Light passes, in either direction, between a port in a monochromator's front wall and a slit in a turning disc, and this liner, 1,200 a year, must keep it from getting round the slit. The wall has a 21.2 mm hole with a recess 25.1 mm in diameter and 4 mm deep in its outer face, against which a flat detector block or a foam ring closes, and the disc's face lies 22 mm in from that outer face. Measured from the port's axis, the slit, up to 5.7 mm wide and 10 mm high, is centred 3.5 mm to the left, and the beam leans 22.8 degrees, so its centre crosses the outer face 5.8 mm to the right; the liner carries no load, but it must not reflect stray light or touch the disc.

Stray light gets in through the gap between liner and disc, so the tube reaches 21.5 mm in and stops 0.5 mm short of the disc. A 25 x 4 mm collar fills the wall's recess. It sets that depth without measuring and lies flush, so the outer face stays flat for whatever closes on it.

The nose is 21 mm outside, with 0.1 mm of play all round for adhesive, and 18 mm inside. The bore can't be much smaller: the slit's far corner is √(6.4² + 5²) = 8.1 mm from the axis, against the bore's 9 mm radius.

At the outer end the leaning beam's centre is only 3.2 mm from a straight bore's wall. The mouth therefore flares to 22.5 mm over the collar's 4 mm, which makes that distance about 5.5 mm.

Every surface is round about one axis, so the part is turned, from 6061-T6. Black anodising absorbs light that strikes the bore.

The part in CadQuery (millimetres):

```python
"""Port tube. Lines the right-hand port up to the disc, so that light passes by the slit alone."""

import cadquery as cq

SLIT_Y = -190
TUB_FACE = -212
SLIT_GAP = 0.5
PORT_NOSE = SLIT_Y - TUB_FACE - SLIT_GAP
PORT_COLLAR = (25, 4)
TUBE_BORE, NOSE_D = 18, 21

(d, t), bore, nose = PORT_COLLAR, TUBE_BORE / 2, NOSE_D / 2

result = (
    cq.Workplane("XZ")
    .polyline([(d / 2 - 1.25, 0), (d / 2, 0), (d / 2, t), (nose, t), (nose, PORT_NOSE), (bore, PORT_NOSE), (bore, t)])
    .close()
    .revolve(360, (0, 0, 0), (0, 1, 0))
)
```
